Connects a motor shaft to a lift-off centrifuge drum. Datum: the tip of the shaft, z = 0, upward.

- Shaft: 5 mm, end chamfer 0.6 mm, with a flat 2 mm from the axis over the top 14 mm. The motor's screw heads reach up to z -15.5.
- Drum: a socket of 8.00 mm bore, open downward, from z 18.5 to z 42. A 3 mm pin crosses it, with its centre at z 37.5. The spindle must carry the drum by this pin, turn it and centre it.
- Housing: a 19 mm hole, from z -3.5 to z 8.5.
- Rubber splash collar: 8.8 mm bore, 5 mm thick, underside at z 10. It must not climb.
- Load: drum 7.4 N; torque 0.04 N m running, 0.06 N m starting; 9,000 rpm.
- Milk may splash the part above the housing.
- Yearly need: 3,000.

Height and true running matter most, because the drum hangs on this piece at 9,000 rpm. I turn it from 303 stainless bar, which machines well and stands milk splashes.

The hub is 16 mm across, which leaves 1.5 mm in the housing's hole. Its bore is 14.5 mm deep with a flat floor that stands on the shaft's tip, so no adjustment sets the drum's height. It is reamed to 5.02 mm except for the last 0.5 mm, where the shaft's chamfer gives room. An M4 set screw bears on the flat.

The top is 7.97 mm across, 0.015 mm a side in the drum. A slot 3.15 mm wide and 4.5 mm deep takes the cross pin: its floor carries the drum and its flanks drive it. The spindle ends 1.5 mm short of the socket's top, so only the pin bears.

The collar is stretched onto a 10 mm seat, and a 12 mm bead above keeps it there.

The part in FreeCAD (millimetres):

```python
"""Spindle, upright as fitted. Here z = 0 is the hub's lower end, 14.5 below the shaft's tip."""

import math

import FreeCAD as App
import Part
from FreeCAD import Vector

SPINDLE_L, SPINDLE_D, HUB_D, HUB_L, HUB_BORE_L, SET_SCREW_Z = 55, 7.97, 16, 24.5, 14.5, 7
HUB_BORE, HUB_DRILL, SET_SCREW_D, SLOT_W, SLOT_DEPTH = 5.02, 4.8, 4, 3.15, 4.5
COLLAR_SEAT_R, COLLAR_H, BEAD_R, BEAD_TOP = 5, 5, 6, HUB_L + 6.5  # a bead keeps the splash collar on its seat

lower = Part.makePolygon([
    Vector(0, 0, 0),
    Vector(HUB_D / 2 - 0.5, 0, 0),
    Vector(HUB_D / 2, 0, 0.5),
    Vector(HUB_D / 2, 0, HUB_L),
    Vector(COLLAR_SEAT_R, 0, HUB_L),
    Vector(COLLAR_SEAT_R, 0, HUB_L + COLLAR_H),
    Vector(BEAD_R, 0, HUB_L + COLLAR_H),
    Vector(BEAD_R, 0, BEAD_TOP - 0.8),
    Vector(BEAD_R - 0.8, 0, BEAD_TOP),
    Vector(SPINDLE_D / 2 + 0.8, 0, BEAD_TOP),
])
arc_mid = 0.8 * (1 - math.sqrt(0.5))
fillet = Part.Arc(
    Vector(SPINDLE_D / 2 + 0.8, 0, BEAD_TOP),
    Vector(SPINDLE_D / 2 + arc_mid, 0, BEAD_TOP + arc_mid),
    Vector(SPINDLE_D / 2, 0, BEAD_TOP + 0.8),
).toShape()
upper = Part.makePolygon([
    Vector(SPINDLE_D / 2, 0, BEAD_TOP + 0.8),
    Vector(SPINDLE_D / 2, 0, SPINDLE_L - 0.7),
    Vector(SPINDLE_D / 2 - 0.7, 0, SPINDLE_L),
    Vector(0, 0, SPINDLE_L),
    Vector(0, 0, 0),
])
profile = Part.Face(Part.Wire(lower.Edges + [fillet] + upper.Edges))
spindle = profile.revolve(Vector(0, 0, 0), Vector(0, 0, 1), 360)

hub_drill = Part.makeCylinder(HUB_DRILL / 2, HUB_BORE_L)
hub_bore = Part.makeCylinder(HUB_BORE / 2, HUB_BORE_L - 0.5)
set_screw = Part.makeCylinder(SET_SCREW_D / 2, HUB_D, Vector(0, 0, SET_SCREW_Z), Vector(0, 1, 0))
slot = Part.makeBox(
    SLOT_W, HUB_D, SLOT_DEPTH, Vector(-SLOT_W / 2, -HUB_D / 2, SPINDLE_L - SLOT_DEPTH)
)

result = spindle.cut(hub_drill).cut(hub_bore).cut(set_screw).cut(slot)
Part.show(result)
```
